The face of a toy robot is an oval window that hides a circuit board but lets out red light from two eyes and lets 940 nm infrared pass both ways. Measured from the head's vertical axis forward and from the floor up, the helmet's opening is centred 124 mm high with half axes of 23 and 15.2 mm, in a skin that bulges to about 31 mm forward; behind it the helmet offers two bosses on the middle plane for 2 mm screws, with rear faces 19.6 mm forward at 142.3 mm high and 17 mm forward at 105 mm high, while the eyes' tips stand 21.5 mm forward and a soft light sleeve reaches 29.3 mm at 126.5 mm high. Children poke it, pull at its edge and drop the toy indoors; 100,000 a year.

Smoked polycarbonate passes red and near infrared, looks black when the eyes are off, and survives drops that would crack acrylic. It is injection moulded, with its parting line on the inner edge, out of sight.

The outside follows the helmet's skin 0.1 mm below it, and the edge leaves 0.1 mm all round in the opening. The window is 1.5 mm thick. Its inner face lies about 29.1 mm forward at the sleeve, so the soft sleeve just presses on it and no infrared leaks sideways inside the head.

A tab above and one below reach behind the helmet's wall to the bosses, each on a leg 6 mm wide. The tabs are 1.5 mm thick with 2.2 mm holes. The visor goes in from behind, so a child who pulls at its top or bottom edge draws the tabs against the bosses and doesn't load the screws. Both tabs lie on the middle plane, though, so a pull at either side, 23 mm out, also twists them on their bosses, and that does load the screws. A pull of only 10 N there puts 115 N mm on each tab, some 40 MPa of shear in its 4.6 by 1.5 mm section, and that is about where polycarbonate yields. As drawn, the visor isn't safe against a pull at its sides. It must get four small lugs behind the helmet's wall, two at its upper edge and two at its lower, about 14 mm to either side of the middle. Such a pull then lands on the wall, and each screw takes only about a third of it.

CAD program (CadQuery, mm):

```python
"""Visor."""

import math
import cadquery as cq

WALL = 1.6
RIB = 1.3
DRAFT = 0.7
RIB_SLOPE = math.tan(math.radians(DRAFT))  # draft of ribs and bosses
GAP = 0.1  # between pieces that lie in one another
SMALL_CLEAR = 2.2
HEAD_Z, HEAD_R, HEAD_W, HEAD_FULL = 126.5, 30.7, 27.8, 2.35
BAND_W, BAND_H, BAND_EDGE, CHIN = 17.4, 1.2, 2, 2.0  # raised band over the top, and the jut of the chin
VISOR_Z = 124
VISOR_W = 23
VISOR_H = 15.2
VISOR_TABS, TAB_T = ((142.3, -19.6), (105, -17)), 1.5  # height and face of each tab


def oval(more=0.0):
    """The visor's outline, drawn forward with draft."""
    return (
        cq.Workplane("XZ", origin=(0, -12, VISOR_Z))
        .ellipse(VISOR_W + more + 0.2, VISOR_H + more + 0.2)
        .workplane(offset=24)
        .ellipse(VISOR_W + more - 0.2, VISOR_H + more - 0.2)
        .loft(ruled=True)
    )


def full_round(angle, fullness):
    """A point on a unit circle of fullness 2, or on a squarer outline of a higher one."""
    c, s = math.cos(angle), math.sin(angle)
    k = (abs(c) ** fullness + abs(s) ** fullness) ** (-1 / fullness)
    return c * k, s * k


def sunk(sections, depth, centre):
    """The sections of a loft, moved inward square to its surface."""
    out = []
    for i, section in enumerate(sections):
        before, after, last = sections[max(i - 1, 0)], sections[min(i + 1, len(sections) - 1)], len(section) - 1
        out.append([])
        for j, p in enumerate(section):
            if j in (0, last):
                along = cq.Vector(0, 1, 0)
            else:
                along = section[j + 1] - section[j - 1]
            normal = along.cross(after[j] - before[j]).normalized()
            out[-1].append(p + normal * (math.copysign(1, normal.dot(centre - p)) * depth))
    return out


def half_loft(sections, inset, past, centre):
    """A body in front of the seam y = 0, set in from the skin and running past the seam if it is a shell's room."""
    wires, last = [], len(sections) - 1
    for i, section in enumerate(sunk(sections, inset, centre)):
        points = [list(p.toTuple()) for p in section]
        points[0][1] = points[-1][1] = past
        for p in points:  # its flat ends have draft, and the sections stay between them
            margin = inset - RIB_SLOPE * p[1]
            low, high = sections[0][0].x + margin, sections[-1][0].x - margin
            p[0] = low if i == 0 else high if i == last else min(max(p[0], low + 0.25 * i), high - 0.25 * (last - i))
        points = [cq.Vector(*p) for p in points]
        spline = cq.Edge.makeSpline(points, parameters=list(range(len(points))))
        chord = cq.Edge.makeLine(points[-1], points[0])
        wires.append(cq.Wire.assembleEdges([spline, chord]))
    return cq.Workplane(obj=cq.Solid.makeLoft(wires))


def band_rise(x, up):
    """The band over the helmet."""
    inside = min(max((BAND_W - abs(x)) / BAND_EDGE, 0), 1)
    return BAND_H * max(up, 0) ** 1.5 * inside


def helmet(inset, past=0.0):
    sections = []
    for angle in range(-72, 73, 4):
        r, x = full_round(math.radians(angle), HEAD_FULL)
        section = []
        for t in (j * math.pi / 14 for j in range(15)):
            radius = r * HEAD_R + (CHIN * r * r * math.sin(2 * t) ** 2 if t > math.pi / 2 else 0)
            section.append(cq.Vector(x * HEAD_W, -radius * math.sin(t), HEAD_Z + radius * math.cos(t) + band_rise(x * HEAD_W, math.cos(t))))
        sections.append(section)
    return half_loft(sections, inset, past, cq.Vector(0, 0, HEAD_Z))


room = helmet(WALL, 2)
for z, y in VISOR_TABS:  # a leg to each tab
    root = VISOR_Z + math.copysign(VISOR_H - RIB - 0.2, z - VISOR_Z)
    length = y + TAB_T + 36
    grow = 2 * RIB_SLOPE * length
    leg = (
        cq.Workplane("ZX", origin=(0, -36, (root + z) / 2))
        .rect(abs(z - root) + grow, 6 + grow)
        .extrude(length, taper=DRAFT)
    )
    room = room.cut(leg)

visor = helmet(GAP).intersect(oval(-GAP)).cut(room)
for z, y in VISOR_TABS:
    root = VISOR_Z + math.copysign(VISOR_H - 1, z - VISOR_Z)
    tab = (
        cq.Workplane("XZ", origin=(0, y + TAB_T, 0))
        .moveTo(0, (root + z) / 2)
        .rect(4.6, abs(z - root))
        .extrude(TAB_T)
        .moveTo(0, z)
        .circle(4.6 / 2)
        .extrude(TAB_T)
    )
    hole = cq.Workplane("XZ", origin=(0, y + 2, z)).circle(SMALL_CLEAR / 2).extrude(3)
    visor = visor.union(tab).cut(hole)

result = visor
```
